Needles on our glue dispenser screw into a small collar that draws their hub on to a cone. The cone's own piece is ready; please design the collar, 800 a year.

Heights are from the cone's tip. The outlet has a round seat, 8.22 mm across, from 8 to 13 mm. Above it is a shoulder, and a support begins at 14 mm. For the needle, ISO 80369-7 asks for a two-start internal thread, 7 mm minor and 8 mm major diameter, 2.5 mm pitch, with the tip standing 2.1 mm out of the collar.

The mounted collar must pass through a 10.02 mm bore when the barrel is dropped in. Fingers tighten the needles with up to 0.2 N m, and the collar must never turn or come off with one. Expect silicone and solvent.

The 10.02 mm bore leaves little room for a wall, and none for a set screw. So the collar is pressed on. It is turned from C360 brass bar and nickelled, with 9.8 mm outside diameter.

It runs from 2.1 mm, as the needle standard asks, to the shoulder at 13 mm. The upper bore is 8.2 mm, so the 8.22 mm seat gives 0.02 mm of press with a 0.8 mm wall. Hoop stress is at most 100,000 × 0.02 / 8.2 = 240 N/mm², so I don't press it harder. At 0.15 friction that grip holds over 2 N m, against 0.2 N m from fingers.

Below 7.5 mm the bore is 7 mm, with the two-start thread at 5 mm lead. The thread's 8 mm major diameter is less than the upper bore, so the tool runs out freely there.

The model, in build123d:

```python
"""Lock collar. Pressed on the outlet; the needle's two lugs screw into it and draw its hub on to the cone."""

import math
from build123d import *

UP = (0, 0, 1)
CUT = Mode.SUBTRACT
LEAD_IN = 0.5
LUER_L = 8
LUER_PROUD = 2.1
LOCK_D = 9.8
LOCK_TOP = 13
LOCK_SEAT = 8.2
LOCK_MINOR, LOCK_MAJOR, LOCK_LEAD, LOCK_ROOT, LOCK_FLANK = 7, 8, 5, 1.5, 25


def facing(point, way):
    return Location(Plane(point, z_dir=way))


def outline(points, radius=0):
    """A face through the corners; a third number is that corner's own radius."""
    if sum(p[0] * q[1] - q[0] * p[1] for p, q in zip(points, points[1:] + points[:1])) < 0:
        points = points[::-1]
    face = Face(Wire.make_polygon([p[:2] for p in points]))
    for p in points:
        if r := p[2] if len(p) > 2 else radius:
            face = face.fillet_2d(r, [min(face.vertices(), key=lambda v: math.dist((v.X, v.Y), p[:2]))])
    return face


def turned(profile, points=((0, 0, 0),), way=UP, mode=Mode.ADD):
    """Revolves a (radius, height) profile about way, at each point."""
    solid = Solid.revolve(Plane.XZ * outline(profile), 360, Axis.Z)
    with Locations(*[facing(p, way) for p in points]):
        add(solid, mode=mode)


inner, outer, step = LOCK_MINOR / 2 - 0.2, LOCK_MAJOR / 2, LUER_L - LEAD_IN
mouth = LOCK_ROOT / 2 + (outer - inner) * math.tan(math.radians(LOCK_FLANK))
groove = Solid.sweep(Plane.XZ * outline([(inner, -mouth), (outer, -LOCK_ROOT / 2), (outer, LOCK_ROOT / 2), (inner, mouth)]), Edge.make_helix(LOCK_LEAD, LOCK_LEAD, outer), is_frenet=True)
with BuildPart() as collar:
    turned([(LOCK_MINOR / 2, LUER_PROUD), (LOCK_D / 2, LUER_PROUD), (LOCK_D / 2, LOCK_TOP), (LOCK_SEAT / 2 + 0.2, LOCK_TOP), (LOCK_SEAT / 2, LOCK_TOP - 0.2), (LOCK_SEAT / 2, step), (LOCK_MINOR / 2, step)])
    for turn in (0, 180):
        for k in range(2):
            add(Pos(0, 0, k * LOCK_LEAD) * Rot(0, 0, turn) * groove, mode=CUT)

result = collar.part
```
